Under a round platform, 274 mm across, hang six ball sockets, each 10 mm below its underside. Fill that space. In plan, with the ball's centre as zero, the platform's centre lies at (−34.2, −94.0). The socket's bearing face runs from x = −33.9 to −14.9 and from y = −47 to 37. Beyond it, out to x = 29, lies the socket's cap, which is held by the rest of the socket alone and stays 0.3 mm clear of this part. Three M6 screws come down through the platform at x = −26, y = −21, −5 and 11. Two 5 mm dowels at x = −26, y = −36 and 26 are tight in the platform and locate the socket directly.

The neighbouring socket's plate starts just past x = −34.2. Nothing should stand further than 140 mm from the platform's centre. The leg pulls down with up to 1,060 N, which the screws carry. Half the sockets are mirrored. The platform is lifted by the legs, so weight counts. We need six for this year's machine.

This is a spacer in compression between platform and socket, so flat 10 mm aluminium does the job at a third of steel's weight. It is laser-cut, and no face needs machining. Having only through holes, the same piece is turned over for the mirrored sockets.

The dowels already tie platform to socket. If the plate fitted them closely too, a small error in its holes would fight them, so it has 5.5 mm holes round the 5 mm dowels and 6.6 mm round the M6 screws.

The outline is 19 x 84 mm, from x = −33.9 to −14.9. Its outer corner lies 132 mm from the platform's centre, inside the limit and under the platform.

Only that strip is in compression, so the plate ends with it, and the space over the socket's cap stays open. A plate that ran on over the cap to x = 29 would carry no more, yet it would weigh 136 g instead of 39 g, or 0.6 kg more in six. Its corner would also lie 145 mm from the platform's centre, and would have to be cut off.

CAD program (CadQuery, mm):

```python
"""Socket plate. Lies between a socket and the disc; turned over, it suits the other hand."""

import math
import cadquery as cq

BALL_RADIUS, BALL_SPREAD = 100, 40  # ball joints: radius of their circle, and half the angle within a pair
M3 = (3, 0.5)
M4 = (4, 0.7)
M5 = (5, 0.8)
M6 = (6, 1)
M8 = (8, 1.25)
M10 = (10, 1.5)
CLEAR = {M3: 3.4, M4: 4.5, M5: 5.5, M6: 6.6, M8: 9, M10: 11}
OUTER_LOBE, INNER_LOBE, LOBE_R = (37, 4), (-36, -14), 11  # centres of the socket's clamping lobes, along and up the tilted plane where its halves meet, and their radius
SOCKET_TOP = 42
SOCKET_SHELF = 32
BEARING_END = -14.9  # the socket's bearing face ends here; its cap, beyond, stays clear of the plate
SEAM = 0.6
ROOT_LINE = -26  # the socket's screws and dowels stand in one row
ROOT_SCREWS, SOCKET_DOWELS = [(ROOT_LINE, y) for y in (-21, -5, 11)], [(ROOT_LINE, y) for y in (-36, 26)]
JAW_BACK = BALL_RADIUS * math.sin(math.radians(60 - BALL_SPREAD)) - SEAM / 2
WALL_ENDS = (INNER_LOBE[0] - LOBE_R, OUTER_LOBE[0] + LOBE_R)
SOCKET_PLATE_T = SOCKET_TOP - SOCKET_SHELF
SOCKET_PLATE_OUTLINE = [(-JAW_BACK, WALL_ENDS[0]), (BEARING_END, WALL_ENDS[0]), (BEARING_END, OUTER_LOBE[0]), (-JAW_BACK, OUTER_LOBE[0])]

plate = (
    cq.Workplane("XY")
    .polyline(SOCKET_PLATE_OUTLINE)
    .close()
    .extrude(SOCKET_PLATE_T)
    .faces(">Z")
    .workplane(origin=(0, 0, 0))
    .pushPoints(ROOT_SCREWS)
    .hole(CLEAR[M6])
    .pushPoints(SOCKET_DOWELS)
    .hole(CLEAR[M5])
)

result = plate
```
